- Keeps a motor's coils from touching the iron inside one stator slot.
- The slot is 21 mm long. Its sides run parallel to the centrelines of the two teeth beside it, which stand 30° apart and are 5.2 mm wide.
- Along a tooth's centreline the slot reaches from 21.5 to 30.5 mm from the motor's axis, with 0.5 mm corners. The tooth tips leave a mouth 2.2 mm wide.
- Two coils of enamelled wire fill it, wound in place by a needle through the mouth. A wedge closes the mouth afterwards.
- Plastic insulators cover the teeth's ends. From 21.5 to 30.5 mm from the motor's axis they are as wide as the teeth. A cheek 8.8 mm wide stands just inside that stretch and one 14 mm wide just outside it.
- 200 V drive; winding up to about 125 °C.
- 240,000 a year.

Every tenth of a millimetre here is taken from the copper, so a moulded wall is too thick. Polyester film of 0.25 mm insulates well beyond a 200 V drive's needs and stays in place while the needle works. It is cut flat on a steel-rule die and folded hot to the slot's shape.

The film follows both sides and the slot's shallow outer point. At the mouth it turns in under the tooth tips with two lips. They end 4.6 mm from each tooth's centreline, level with the edge of the opening. The tips are thus covered, the needle's way stays free and the wedge has something to lap.

The liner is 24 mm long, so 1.5 mm stands out at each end. There it lies beside the end insulators and covers the iron's sharp corner, where wire would otherwise touch first.

CAD program (CadQuery, mm):

```python
"""Slot liner."""

from math import cos, pi, sin
import cadquery as cq

TEETH = 12
SHEET = 0.5
SHEETS = 42
TOOTH_W = 5.2
TIP_U = 21.5
YOKE_U = 30.5
SLOT_R = 0.5
LINER_T, LINER_LIP, LINER_OVER = 0.25, 2, 1.5  # the lips reach the slot's mouth
HALF_SLOT = pi / TEETH
IRON = SHEETS * SHEET


def beside_slot(u, v):
    """A point of the tooth below the slot that lies along x."""
    return u * cos(HALF_SLOT) + v * sin(HALF_SLOT), v * cos(HALF_SLOT) - u * sin(HALF_SLOT)


def about_slot(half, apex):
    return [*half, apex, *[(x, -y, *rest) for x, y, *rest in reversed(half)]]


def liner_line(inset):
    """The film's face, inset from the slot's wall."""
    r, v = SLOT_R - inset, TOOTH_W / 2
    half = [beside_slot(TIP_U + inset, v + LINER_LIP), (*beside_slot(TIP_U + inset, v + inset), r), (*beside_slot(YOKE_U - inset, v + inset), r)]
    return about_slot(half, ((YOKE_U - inset) / cos(HALF_SLOT), 0, r))


corners = [*liner_line(0), *reversed(liner_line(LINER_T))]
length = IRON + 2 * LINER_OVER

liner = (
    cq.Workplane("XY", origin=(0, 0, -length / 2))
    .polyline([c[:2] for c in corners])
    .close()
    .extrude(length)
)
for x, y, radius in (c for c in corners if len(c) == 3):
    liner = liner.edges(cq.selectors.NearestToPointSelector((x, y, 0))).fillet(radius)

result = liner
```
